Six flexible leads, each 3 mm thick and laid side by side at 3.1 mm pitch, follow a moving carriage in a wafer aligner and roll in a U of 28 mm radius. At each end of the U they lie in a groove 20 mm wide and 2.6 mm deep in a metal face, with an M3 thread 13 mm to either side of the groove's middle. The clamp closes this groove and must hold the leads through every stroke without cutting them where they leave it. The metal behind it is 14 mm long at the shorter of the two places. Two go into each aligner, 600 a year.

A flat bar is enough, because the groove already keeps the leads in order. The leads stand 0.4 mm proud of it, so a bar screwed down flat squeezes each by that much: a firm hold that cannot be overtightened, as the bar then rests on metal.

The bar is 33 mm long, which puts 3.5 mm of material beyond each screw centre, and 10 mm wide along the leads. At 5 mm it is thick enough to stay straight between screws 26 mm apart. The edges on the leads' side carry a 1 mm chamfer, since the leads begin to flex there.

Acetal is smooth, and softer on a cable's jacket than a metal edge. At 600 a year an injection mould would not pay for so plain a shape, so the bars are milled from sheet.

The part in build123d (millimetres):

```python
"""Cable clamp."""

import math
from build123d import *

def grid(xs, ys):
    return [(x, y) for x in xs for y in ys]


def pair(pitch, middle=0):
    return middle - pitch / 2, middle + pitch / 2


def facing(way, points):
    return [Location(Plane(origin=point, z_dir=way)) for point in points]


def above(z, points):
    return facing((0, 0, 1), [(x, y, z) for x, y in points])


CLEAR = {2: 2.4, 2.5: 2.9, 3: 3.4, 4: 4.5}
CLAMP_L = 33
CLAMP_W = 10
CLAMP_H = 5
CLAMP_SCREWS = 26
CLAMP_MOUTH = 1
UPWARD, DOWNWARD = (Align.CENTER, Align.CENTER, Align.MIN), (Align.CENTER, Align.CENTER, Align.MAX)


def drilled(places, d, depth, point=False):
    with Locations(*places):
        Cylinder(d / 2, depth, align=DOWNWARD, mode=Mode.SUBTRACT)
        if point:
            with Locations((0, 0, -depth)):
                Cone(0, d / 2, d / 2 / math.tan(math.radians(59)), align=DOWNWARD, mode=Mode.SUBTRACT)


with BuildPart() as clamp:
    Box(CLAMP_W, CLAMP_L, CLAMP_H, align=UPWARD)
    chamfer(clamp.edges().group_by(Axis.Z)[0], CLAMP_MOUTH)
    drilled(above(CLAMP_H, grid([0], pair(CLAMP_SCREWS))), CLEAR[3], CLAMP_H)

result = clamp.part
```
